- Two alike, side by side on the hinge of a stool's back, bring the back forward when its lock is freed.
- Datum: the hinge axis; forward and up are positive.
- Each sits on a 15 mm sleeve and has 23 mm of length along the axis.
- Fixed support: a level floor 22 mm below the axis. On one side only a strip of it is left, from 14 to 4 mm behind the axis.
- Moving support: a 10 mm pin parallel to the hinge, to be lifted from below. With the back fully rearward it is at (-28.6, -19.4) mm, and 16 degrees further forward at (-32.8, -10.7) mm.
- Load: the back weighs about 3 kg, with its centre about 70 mm behind the hinge at the rear, so the pair must give more than 2.1 Nm there.
- 40,000 a year.

The supports lie behind a common axis and the motion is a small turn, which suits a torsion spring with two straight legs. It is coiled from 3.5 mm spring steel wire on a 20 mm mean diameter, so it passes over the sleeve with 0.75 mm all round.

With 4.57 turns it gives 206,000 × 3.5⁴ / (64 × 20 × 4.57) = 5,300 Nmm per radian, or 0.09 Nm per degree. Wound up by 35 degrees in place, each spring gives 3.2 Nm, so the pair has three times what the back needs. It is wound up most at the rear, where the wire sees about 770 MPa, which spring wire of this size bears. Over the 16 degrees forward it unwinds, and with the 19 degrees left each spring still gives 1.8 Nm.

The coils are pitched at 4.1 mm, so they don't rub, and fill 22.2 mm of the 23. The short leg ends 10 mm behind the axis, in the middle of the floor's narrow strip. The long one is 36 mm and reaches past the pin, so it can't slip off.

The model, in CadQuery:

```python
"""Return spring, drawn as fitted with the back fully rearward: wound up by 35 degrees.

Coil it with 35 degrees less turn than drawn, so that the free spring's long leg stands that much higher.
x is forward, y up and z along the hinge.
"""

from math import acos, asin, atan2, cos, degrees, hypot, radians, sin
import cadquery as cq

PLATE = 3
HALF_H = 25
PIN_D = 10
LEAN = 12
SPRING_PIN = (-32, -13)
COIL_R = 10
COIL_WIRE = 3.5
COIL_PITCH = 4.1
COILS = 4


def swung(corners, angle):
    """Corners (x, y, radius) turned about the origin."""
    c, s = cos(radians(angle)), sin(radians(angle))
    return [(x * c - y * s, x * s + y * c, *r) for x, y, *r in corners]


FOOT_TIP = (-10, PLATE - HALF_H + 1.4)  # the slanting foot bears on the edge of its end
FOOT_LEG, LIFT_LEG = (hypot(*FOOT_TIP) ** 2 - COIL_R ** 2) ** 0.5, 36
COIL_START = degrees(atan2(FOOT_TIP[1], FOOT_TIP[0]) + acos(COIL_R / hypot(*FOOT_TIP)))
COIL_END = LEAN - 90 + degrees(atan2(SPRING_PIN[1], SPRING_PIN[0]) + asin((COIL_R + (PIN_D + COIL_WIRE) / 2) / hypot(*SPRING_PIN)))
COIL_ANGLE = 360 * COILS + (COIL_END - COIL_START) % 360
COIL_L = COIL_PITCH * COIL_ANGLE / 360

foot = [(*p, 0) for p in swung([(COIL_R, -FOOT_LEG * k / 6) for k in range(6, 0, -1)], COIL_START)]
coil = [(*swung([(COIL_R, 0)], COIL_START + COIL_ANGLE * k / 72)[0], COIL_L * k / 72) for k in range(73)]
lift = [(*p, COIL_L) for p in swung([(COIL_R, LIFT_LEG * k / 9) for k in range(1, 10)], COIL_END)]

wire = cq.Workplane("XY").spline(foot + coil + lift)
start = cq.Plane(origin=wire.val().startPoint(), normal=wire.val().tangentAt(0))

result = cq.Workplane(start).circle(COIL_WIRE / 2).sweep(wire)
```
